This part carries a welded-on block with two rubber buffers, and leads their blow into a manipulator's elbow head. From the head's pivot, x forward, it lies on a web and two brackets, all level at z = 101.5. The web takes M12 screws at x = 43, y = ±62, and has blind 6.2 mm dowel holes at x = 34, y = ±47. The brackets have M8 threads at x = −20, y = ±76. The block is 45 wide and stands behind x = −32. The blow is 13 kN at x = −94, 38 mm above the web, mostly sideways. A disc turns 24.5 mm above the web. A 140 mm sleeve stands at x = 130, and a brake plate begins at x = 70. With the arm down, an 88.9 mm tube through the pivot rises rearward at 33 degrees. 60 a year.

The blow lands 137 mm behind the front screws, so it twists the part flat in its own plane. A plate is stiff that way. It is 12 mm S355, laser-cut, drilled and countersunk, and is zinc plated only after the block is welded on.

The twist is 12.6 kN × 0.137 m = 1.7 kN m. On screws 124 apart that makes 14 kN each, or 17 with the direct push, so these are M12. Their heads are sunk: a 12 mm cap head would leave half a millimetre under the disc. The rear M8 screws have clearance holes and only keep the plate from tipping. Two blind dowel holes line everything up before the screws go in.

Two legs reach forward to the M12 screws, with an open notch between them. They stop at x = 62, 8 short of the brake plate. The rear edge at x = −68 clears the lowered tube by 3.6 mm.

The model, in CadQuery:

```python
"""Stop bridge. x and y run from the head's pivot; z = 0 is the plate's underside, 101.5 above that pivot."""

import cadquery as cq


def about_x(half):
    """Points that are symmetric about the x axis, from those on its +y side."""
    return half + [(p[0], -p[1], *p[2:]) for p in reversed(half)]


CLEAR = {4: 4.5, 5: 5.5, 6: 6.6, 8: 9, 10: 11, 12: 13.5, 16: 17.5, 20: 24}  # holes for screws
HEAD_Y = 90
STOP_BRIDGE_T = 12
STOP_BRIDGE = about_x([(-68, 24, 30), (-30, HEAD_Y, 10), (-8, HEAD_Y, 10), (2, 80, 20), (62, 80, 16), (62, 44, 16), (-18, 26, 20)])
STOP_WEB_SCREWS, STOP_WING_SCREWS = about_x([(43, 62)]), about_x([(-20, 76)])  # the first pair takes the blow into the web, the second holds the bridge level
STOP_DOWEL_D, STOP_DOWEL_L, STOP_DOWELS = 6, 12, about_x([(34, 47)])  # shut in between web and bridge, they line up the screws' holes
STOP_DOWEL_HOLE, STOP_DOWEL_DEPTH = STOP_DOWEL_D + 0.2, STOP_DOWEL_L / 2 + 0.2


def plate(points, t):
    """A polygon's plate; a third number rounds that corner."""
    piece = cq.Workplane("XY").polyline([p[:2] for p in points]).close().extrude(t)
    for x, y, r in points:
        piece = piece.edges(cq.selectors.NearestToPointSelector((x, y, t / 2))).fillet(r)
    return piece


def countersinks(piece, d, points):
    """For ISO 10642 heads."""
    return (
        piece.faces(">Z").workplane(origin=(0, 0, 0))
        .pushPoints(points)
        .cskHole(CLEAR[d], 2 * 1.12 * d, 90)
    )


piece = (
    plate(STOP_BRIDGE, STOP_BRIDGE_T)
    .faces(">Z").workplane(origin=(0, 0, 0))
    .pushPoints(STOP_WING_SCREWS)
    .hole(CLEAR[8])
)
piece = countersinks(piece, 12, STOP_WEB_SCREWS)
dowels = cq.Workplane("XY").pushPoints(STOP_DOWELS).circle(STOP_DOWEL_HOLE / 2).extrude(STOP_DOWEL_DEPTH)

result = piece.cut(dowels)
```
